Each arm of a spraying drone starts with this piece, which joins the hub to a folding hinge. Measured from the hub's centre, two clamps with 30 mm bores, each 10 mm long, hold it at 118 and 190 mm, and an upright M5 bolt passes right through at 118 mm. The hinge's 30.1 mm socket has its floor at 401 mm, and an M3 screw enters from above at 371 mm.

Space inside a 90 mm radius belongs to wiring. Two 4 mm power leads and a 2.5 mm signal lead run through the arm. The rotor, 702 mm out, lifts up to 110 N, and its axis should stay upright within about a degree. Mass counts heavily, since the aircraft has to fly with it. It works outdoors in chemical mist. Yearly need: 1,800.

The worst section is the outer clamp's face at 195 mm, where the moment is 110 × 0.507 = 56 N m. A 30 × 1.5 mm tube has a modulus of 912 mm³, so it sees 61 MPa. Roll-wrapped carbon-epoxy tube of 600 MPa has plenty in hand and weighs about 62 g, where aluminium of the same size would weigh 109 g. The 27 mm bore leaves room for the leads.

The tube is bought ground to 30 +0/−0.1 mm so that it slides into the clamps, then sawn to 300 mm. It runs from 101 to 401 mm, which leaves about 14 mm of laminate behind the root bolt's hole.

Two holes are drilled in one jig, because together they set the motor upright: 5.1 mm through both walls for the bolt, and 3.1 mm through the top wall only for the hinge's screw. Both are close fits.

CAD program (CadQuery, mm):

```python
"""Inner arm tube. The origin lies on its axis at the inner end, 101 mm from the hub's centre; x runs outward, z up."""

import cadquery as cq

CLOSE = {3: 3.1, 5: 5.1}  # for the screws that clock an arm: its motor stands upright within 0.9 degrees
FOLD_R = 405
TUBE_D, TUBE_WALL = 30, 1.5
INNER_TUBE_L = 300
CLAMP_RS = (118, 190)
TUBE_STOP = 4
CROSS_X = 34

INNER_TUBE_R = FOLD_R - TUBE_STOP - INNER_TUBE_L

tube = cq.Workplane("YZ").circle(TUBE_D / 2).circle(TUBE_D / 2 - TUBE_WALL).extrude(INNER_TUBE_L)
clamp_bore = (
    cq.Workplane("XY")
    .center(CLAMP_RS[0] - INNER_TUBE_R, 0)
    .circle(CLOSE[5] / 2)
    .extrude(TUBE_D, both=True)
)
cross_bore = (
    cq.Workplane("XY")
    .center(FOLD_R - CROSS_X - INNER_TUBE_R, 0)
    .circle(CLOSE[3] / 2)
    .extrude(TUBE_D)
)

result = tube.cut(clamp_bore).cut(cross_bore)
```
